- Forms one cheek of a model excavator's bucket, which scoops dry sand.
- Datum: the bucket's pivot, x toward the teeth, y toward the mouth.
- Five cross plates, 3 mm thick, make the bucket's floor. Each ends in a tab 6 mm long, centred in x, y and lying at:
  - 12.5, −3.5 at −90°
  - 22.3, −20.4 at −35°
  - 42.1, −26.0 at 7°
  - 58.3, −17.1 at 51°
  - 64.6, 5.7 at 90°
- A tie post with M3 threads stands at 37.5, −19.5 and holds the two cheeks 40 mm apart.
- Load: 21 N at the teeth when the arm is forced, shared by two cheeks.
- Children handle it; no sharp points.
- 6,000 a year, assembled without glue.

The cheek must enclose five tabs with enough wood outside each, and it shapes the scoop. It is laser-cut from 3 mm plywood, 59 mm long.

The outline follows the floor. A straight back at x = 9 leads to a sloping heel, then a belly of 28 mm radius round 40, −3, and a straight front at x = 68. This leaves roughly 2 mm of wood outside the slots at back, heel and front, and more under the belly. The mouth's edge dips in a shallow arc, 5.5 mm deep before its corners are rounded and 4.8 mm after.

The slots are 5.92 × 2.92 mm, 0.08 mm under the tab both ways, so they grip without glue. Friction alone shouldn't hold a bucket that is forced into sand, so a 3.2 mm hole takes an M3 screw into the tie post, which clamps both cheeks on the floor plates.

Unrounded, the front corner of the mouth would be a point of 58° and the back one of 81°, and the cheek would miss the need for no sharp points. Both corners are therefore rounded to a radius of 1.5 mm, which takes under 3 mm off each edge and stays well clear of the slots. The rounded corners are still to be tested for sharpness.

The model, in CadQuery:

```python
"""Bucket side."""

from math import acos, atan2, cos, degrees, radians, sin
import cadquery as cq

T = 3
TIGHT = 0.08                # a fixed slot is this much smaller than its tab, both ways; along its length it grips whatever the sheet
TAB = 6                     # tabs of the arm and the bucket
POST_HOLE = 3.2
CORNER_R = 1.5              # the mouth's corners, which would be sharp points in a child's hand
BUCKET_BACK, BUCKET_HEEL = (9, 9), (9, -14)
BUCKET_CENTRE, BUCKET_R, BUCKET_FRONT_H, BUCKET_SAG = (40, -3), 28, 21, 5.5
BUCKET_POST = (37.5, -19.5)
FLOOR_START = (12.5, 6.5)
FLOOR = ((20, -90), (24, -35), (20, 7), (20, 51), (33, 90))    # length and direction: back, heel, two slats, lip
LIP_TAB_AT = 15


def polar(length, angle):
    return cq.Vector(length * cos(radians(angle)), length * sin(radians(angle)))


def heading(a, b):
    return degrees(atan2(b.y - a.y, b.x - a.x))


def tangent(centre, radius, point, hand):
    """Where the line from a point touches a circle; hand picks the side."""
    centre, point = cq.Vector(centre), cq.Vector(point)
    return centre + polar(radius, heading(centre, point) + hand * degrees(acos(radius / (point - centre).Length)))


FLOOR_CORNERS = [cq.Vector(FLOOR_START)]
for run in FLOOR:
    FLOOR_CORNERS.append(FLOOR_CORNERS[-1] + polar(*run))
SLAT_TABS = [(corner + polar(length / 2, angle), angle) for corner, (length, angle) in zip(FLOOR_CORNERS, FLOOR[:-1])]
SLAT_TABS.append((FLOOR_CORNERS[-2] + polar(LIP_TAB_AT, FLOOR[-1][1]), FLOOR[-1][1]))


def slot(length, angle=0):
    """The hole for a fixed tab, lying along X."""
    return (
        cq.Workplane("XY")
        .rect(length - TIGHT, T - TIGHT)
        .extrude(T)
        .rotate((0, 0, 0), (0, 0, 1), angle)
    )


front = BUCKET_CENTRE[0] + BUCKET_R
belly = tangent(BUCKET_CENTRE, BUCKET_R, BUCKET_HEEL, 1)
side = (
    cq.Workplane("XY")
    .moveTo(*BUCKET_BACK)
    .lineTo(*BUCKET_HEEL)
    .lineTo(belly.x, belly.y)
    .threePointArc((BUCKET_CENTRE[0], BUCKET_CENTRE[1] - BUCKET_R), (front, BUCKET_CENTRE[1]))
    .lineTo(front, BUCKET_FRONT_H)
    .sagittaArc(BUCKET_BACK, BUCKET_SAG)
    .close()
    .extrude(T)
)
side = side.edges("|Z").edges(">>Y or >>Y[-2]").fillet(CORNER_R)
for point, angle in SLAT_TABS:
    side = side.cut(slot(TAB, angle).translate(point))
side = side.moveTo(*BUCKET_POST).circle(POST_HOLE / 2).cutThruAll()

result = side
```
